We need a member that ties the two track frames of a 245 kg tracked rover together, low in its hull. Three identical ones lie across the floor, 15 a year in all.

Take the top of the hull floor as zero. At each end stands an 8 mm thick steel end plate, 88 wide and 34 high, to which the track frame is bolted. The two plates' inner faces are 536 mm apart. Two of the three members also carry the battery tray, whose underside is 30 mm above the floor.

The tracks stand outside the hull, so a hard bump bends the member. Count on 214 Nm at one end, and assume that one member takes it alone. The hull is mild steel, welded and then coated as a whole, and may see damp inside.

The member has to fill 30 mm between floor and tray and resist bending in a steel hull. A square tube does both, and its flat faces lie on the floor and under the tray without any fitting.

I take 30 x 30 x 1.5 mm tube in S235, which welds to the floor and end plates. Its section modulus is about 1,460 mm³, so 214 Nm gives 146 MPa against a yield of 235. A solid bar of this size would weigh over five times as much.

It is sawn square to 536 mm and needs no holes, because the end plates take the bolts. All three are the same, also the one without a tray above it. The coat goes on with the welded frame.

CAD program (CadQuery, mm):

```python
"""Cross tube, along y and centred on the origin: the top of the hull floor is at z = -15."""

import cadquery as cq

SHEET = 2
BAR_T = 8
HALF = 280
FRAME_OUT = HALF - 2 * SHEET
CROSS_TUBE = 30
CROSS_WALL = 1.5
TUBE_LENGTH = 2 * (FRAME_OUT - BAR_T)


def square_tube(size, wall, length=TUBE_LENGTH):
    inner = size - 2 * wall
    bore = cq.Workplane("XY").box(inner, length, inner).edges("|Y").fillet(wall)
    return cq.Workplane("XY").box(size, length, size).edges("|Y").fillet(2 * wall).cut(bore)


def make_cross_tube():
    return square_tube(CROSS_TUBE, CROSS_WALL)


result = make_cross_tube()
```
